- Mounting plate for the controls in a closed steel box, so that they can be wired on the bench and lowered in as one.
- Datum: the box's middle, x along, y across. Inside, the box is 994 x 224.
- It stands on six standoffs with M5 threads, 9 above the box's floor, at x = -435, 60 and 435, y = ±72.
- Radio: four M4 at x = -410 and -340, y = ±60. Horn: two M4 at x = -267 and -197, y = 20.
- Mounting rail: two M4 at x = 100 and 410, y = 10.
- Circuit board: six M3 spacers at x = -135, -60 and 15, y = ±45, with threads 6 long.
- The M4 screws reach 4 below the parts' feet.
- Total on it: about 2.5 kg. Dry inside.
- One per platform, 20 a year.

With 2.5 kg on six supports strength is no question; the threads are. Sheet of 4 mm gives an M4 screw nearly six turns, and the screws end flush with the underside. The M3 spacers stick out by 2, inside the 9 of room below. Nothing needs a nut, so the fitter works from one side only.

The plate is 900 x 170. That leaves 47 at each end and 27 along each side of the box, enough to lower it in and to lead cables past. The six plain holes of 5.5 pass M5 screws and lie at least 13 from the edges.

It is laser-cut from galvanised sheet and tapped. In a dry box the zinc is finish enough, which saves a trip to the paint line, and no threads have to be masked.

The part in FreeCAD (millimetres):

```python
"""Control plate."""

import FreeCAD as App
import Part
from FreeCAD import Vector


def grid(xs, ys):
    return [(x, y) for x in xs for y in ys]


def either(*sizes):
    """Each size on both sides of the middle."""
    return [side * size for size in sizes for side in (-1, 1)]


CLEAR = {3: 3.4, 4: 4.5, 5: 5.5, 6: 6.6, 8: 9, 10: 11, 12: 13.5, 16: 17.5}
ARC_X = -232
CONTROL_PLATE = (900, 170)
CONTROL_T = 4
CONTROL_HOLES = grid((-435, 60, 435), either(72))
RADIO_AT, RADIO_HOLES = (-375, 0), grid(either(35), either(60))
HORN_AT, HORN_HOLES = (ARC_X, -10), grid(either(35), [30])
BOARD_AT = (-60, 0)
BOARD = (160, 100)
BOARD_HOLES = grid([0, *either(BOARD[0] / 2 - 5)], either(BOARD[1] / 2 - 5))
RAIL_AT = (255, 10)
RAIL_HOLES = grid(either(155), [0])


def shifted(points, by):
    return [(x + by[0], y + by[1]) for x, y in points]


def circles(points, d):
    return [Part.makeCylinder(d / 2, CONTROL_T + 2, Vector(x, y, -1)) for x, y in points]


def make_control_plate():
    length, width = CONTROL_PLATE
    plate = Part.makeBox(length, width, CONTROL_T, Vector(-length / 2, -width / 2, 0))
    corners = [e for e in plate.Edges if abs(e.CenterOfMass.z - CONTROL_T / 2) < 0.01]
    plate = plate.makeFillet(8, corners)
    holes = circles(CONTROL_HOLES, CLEAR[5])
    holes += circles(shifted(RADIO_HOLES, RADIO_AT) + shifted(HORN_HOLES, HORN_AT) + shifted(RAIL_HOLES, RAIL_AT), 4)
    holes += circles(shifted(BOARD_HOLES, BOARD_AT), 3)
    return plate.cut(holes)


result = make_control_plate()
Part.show(result)
```
